A child's thumb works a small switch inside a reading pen. This part passes the push through the shell.

- Datum: the circuit board's top face, on the switch's axis; heights run upward.
- The switch's body is 6 mm square and ends at 3.6 mm. Its plunger is 3.5 mm across and ends at 5.0 mm. It needs 3.5 N, moves 0.25 mm and springs back.
- The pen's shell lies from 8.9 to 10.4 mm, with a round hole of 8.5 mm.
- The part is laid on the switch, and then the shell is closed over it.
- It must be easy to find by touch. It must not fall out, or slip off the plunger, when the pen is held upside down.
- 20,000 a year.

The switch brings its own spring, so the button only has to stand on the plunger and stay there. It is a single round ABS moulding.

The cap is 8 mm across, with 0.25 mm round it in the hole, and stands 1.8 mm proud with a rounded edge, so a thumb finds it. A flange of 9.8 mm, wider than the hole, keeps it in. The flange lies 0.5 mm under the shell, so tolerances can't hold the switch pressed.

That gap also lets the button drop by 0.5 mm when the pen is upside down. So a sleeve reaches 0.7 mm down round the plunger, and is still on it then. The sleeve's bore is 3.7 mm. Its end stays 0.7 mm above the switch's body, and 0.45 mm when pressed.

A narrower bore of 2.6 mm cores the middle up to 1.5 mm below the top, which lessens the sink under the thumb. The wall round it is still 2.7 mm thick, so a slight sink can show above that wall.

The model, in CadQuery:

```python
"""Pen button. It stands on the switch's plunger, and its flange is captive under the pen's top.
Here z = 0 is the plane where the pen's shells part, 0.6 mm below the circuit board's top face."""

from math import radians, tan
import cadquery as cq

WALL = 1.5
DRAFT = 0.5  # degrees
BOARD_T = 1.6
PEN_OVER = 11.0
BUTTON_D = 8.0
BUTTON_SLEEVE = 0.7
TACT_D = 3.5
TACT_H = 5.0
PEN_BOARD_Z = -1.0
PEN_BOARD_TOP = PEN_BOARD_Z + BOARD_T


def lean(height, draft=DRAFT):
    return abs(height) * tan(radians(draft))


def turning(profile):
    """A profile of (radius, z), revolved about z."""
    return cq.Workplane("XZ").polyline(profile).close().revolve(360, (0, 0, 0), (0, 1, 0))


def post(d, z0, z1, draft=DRAFT):
    """Round bosses or holes that narrow from z0 toward z1."""
    return turning([(0, z0), (d / 2, z0), (d / 2 - lean(z1 - z0, draft), z1), (0, z1)])


BUTTON_FLANGE = PEN_OVER - WALL - 0.5

r, foot, top = BUTTON_D / 2, PEN_BOARD_TOP + TACT_H, PEN_OVER + 1.8
button = (
    turning([(0, BUTTON_FLANGE - 1), (r + 0.9, BUTTON_FLANGE - 1), (r + 0.9, BUTTON_FLANGE), (r, BUTTON_FLANGE), (r - 0.05, top), (0, top)])
    .faces(">Z").edges().fillet(1.5)
    .union(post(TACT_D + 2.4, BUTTON_FLANGE - 1, foot - BUTTON_SLEEVE))
    .cut(post(TACT_D + 0.2, foot - BUTTON_SLEEVE, foot))
    .cut(post(TACT_D - 0.9, foot, top - WALL))
)

result = button
```
